Closes a toy quadcopter's electronics box from below. Datum: centre of the box's rim, z up into the box, nose toward -y.

- Opening 29.9 x 37.9 mm, rebate 1.4 deep; box 31.8 x 39.8 outside, walls 1.4.
- The circuit board's underside is at z = 4.5. The lid must press it up against the box's bosses at (0, -7) and (0, 11), where the board has 3.0 mm holes.
- Screws there: 1.7 x 6, heads 3.2 across and 1.4 high, biting above the board. Heads must not stand out.
- Four motor sockets, 4.15 wide, reach down to z = 1.1 at y = ±11.5, from x = ±10.8 outward.
- Close two notches, narrowing 3 degrees a side, below the parts in them: wall at x = -15.9, y = 0, 7.5 wide at the rim, socket from z = 5.5; nose, x = 0, 5.9 wide, lever from z = 6.95.
- The board needs air.
- Mark rotation at each socket: clockwise at (-, -) and (+, +).

One moulded ABS piece can close the box, clamp the board and fill the notches. The plate is 29.5 x 37.5 x 1.1 mm, 0.2 mm clear all round.

Two hollow posts, 5.6 mm across, rise 4.5 mm to the board, so each screw squeezes post, board and boss in one line and the thin plate isn't bent. The head sinks into a 3.7 mm bore and seats at z = 3.4, with its top 2 mm inside the lid's face. The screw then reaches 3.9 mm past the board.

Tongues stand up into the two notches, flush with the wall. They stop 0.2 mm under the battery socket and 0.5 mm under the switch lever, with 0.15 mm a side. Cut-outs clear the motor sockets by 0.4 mm.

Eight slots of 7 x 1.2 mm let air in. One pip beside a socket means clockwise, two anticlockwise. Everything draws straight up or down, so there are no slides.

CAD program (CadQuery, mm):

```python
"""Lid."""

import math
import cadquery as cq

DRAFT = 0.6
PIP_R, PIP_H, PIP_PITCH = 0.5, 0.2, 1.5  # on the undersides of blades, pods and lid: one pip for clockwise, two for anticlockwise
PITCH = 8
WIDTH = 7.8
CORNERS = [(-1, -1), (-1, 1), (1, 1), (1, -1)]  # rotors 1 to 4: front right, rear right, rear left, front left
SHUT_OFF = 3  # where steel meets steel
BOX_X = 3 * PITCH + WIDTH
BOX_Y = 4 * PITCH + WIDTH
BOX_WALL = 1.4
LID_T = 1.1
LID_REBATE = 0.45
LID_PLAY = 0.2
VENT, VENT_X, VENT_PITCH = (7, 1.2), 7.5, 3
BOARD_T = 1
BOARD_Z = 4.5
BOARD_TOP = BOARD_Z + BOARD_T
SCREWS = [(0, -7), (0, 11)]
SCREW_CLEAR = 2.1
POST_D = 5.6
POST_BORE = 3.7
KNOB, KNOB_Z, KNOB_PLAY, SWITCH_TRAVEL = (2, 4, 1.5), 2.2, 0.5, 2  # lever of the board's slide switch; the notch's narrow end is 3 wider
NOTCH_PLAY, TONGUE_PLAY = 0.2, 0.15
MOTOR_SOCKET_Y = 11.5
MOTOR_SOCKET = dict(mouth=BOX_X / 2 + 0.3, body=(5.4, 4.15, 3.4))  # Hirose DF13, 1.25 mm
BATTERY_SOCKET = dict(body=(7.6, 6, 4.4))  # BT2.0 type, 1 mm round pins


def lean(height, angle=DRAFT):
    return height * math.tan(math.radians(angle))


def pips(count):
    """Stand out below z = 0, in a row along x."""
    return cq.Workplane(origin=(0, 0, PIP_R - PIP_H)).rarray(PIP_PITCH, 1, count, 1).sphere(PIP_R)


NOTCHES = {  # place on the rim with x pointing in, width, height
    "battery": (cq.Location((-BOX_X / 2, 0, 0)), BATTERY_SOCKET["body"][1] + 2 * NOTCH_PLAY, BOARD_TOP + BATTERY_SOCKET["body"][2] + NOTCH_PLAY),
    "switch": (cq.Location((0, -BOX_Y / 2, 0), (0, 0, 90)), KNOB[0] + SWITCH_TRAVEL + 2 * KNOB_PLAY, BOARD_TOP + KNOB_Z + KNOB[2] / 2 + KNOB_PLAY),
}
TONGUES = {"battery": BOARD_TOP - NOTCH_PLAY, "switch": BOARD_TOP + KNOB_Z - KNOB[2] / 2 - KNOB_PLAY}  # how far the lid closes these notches


def notch(width, height):
    """Open to the rim, so that the board drops straight in with its sockets and its switch."""
    top = width / 2
    bottom = top + lean(height, SHUT_OFF)
    return (
        cq.Workplane("YZ")
        .polyline([(-bottom, 0), (bottom, 0), (top, height), (-top, height)])
        .close()
        .extrude(2 * BOX_WALL, both=True)
    )


LID = [size - 2 * (BOX_WALL - LID_REBATE + LID_PLAY) for size in (BOX_X, BOX_Y)]
SCREW_SEAT = BOARD_Z - LID_T


def lid_tongue(width, height, rise):
    """Fills the lower part of a notch, flush with the wall."""
    thickness = BOX_WALL - 0.1
    return (
        cq.Workplane("XZ")
        .polyline([(0, 0), (thickness, 0), (thickness - lean(rise), rise), (lean(rise), rise)])
        .close()
        .extrude(width, both=True)
        .intersect(notch(width - 2 * TONGUE_PLAY, height))
    )


# clear the motor sockets
sockets = (
    cq.Workplane()
    .rarray(2 * MOTOR_SOCKET["mouth"], 2 * MOTOR_SOCKET_Y, 2, 2)
    .rect(2 * MOTOR_SOCKET["body"][0] + 4 * NOTCH_PLAY, MOTOR_SOCKET["body"][1] + 4 * NOTCH_PLAY)
    .extrude(LID_T)
    .edges("|Z")
    .fillet(0.5)
)

# Two hollow posts press the board against the housing's bosses
lid = (
    cq.Workplane()
    .box(*LID, LID_T, centered=(True, True, False))
    .edges("|Z")
    .fillet(0.5)
    .cut(sockets)
    .rarray(2 * VENT_X, VENT_PITCH, 2, 4)
    .slot2D(*VENT)
    .cutThruAll()
    .pushPoints(SCREWS)
    .circle(POST_D / 2)
    .extrude(BOARD_Z, taper=DRAFT)
    .pushPoints(SCREWS)
    .circle(POST_BORE / 2)
    .cutBlind(SCREW_SEAT, taper=DRAFT)
    .pushPoints(SCREWS)
    .circle(SCREW_CLEAR / 2)
    .cutThruAll()
)
for name, rise in TONGUES.items():
    place, width, height = NOTCHES[name]
    lid = lid.union(cq.Workplane(obj=lid_tongue(width, height, rise).val().moved(place)))
for k, (sx, sy) in enumerate(CORNERS):
    lid = lid.union(pips(1 + k % 2).translate((sx * VENT_X, sy * MOTOR_SOCKET_Y, 0)))

result = lid
```
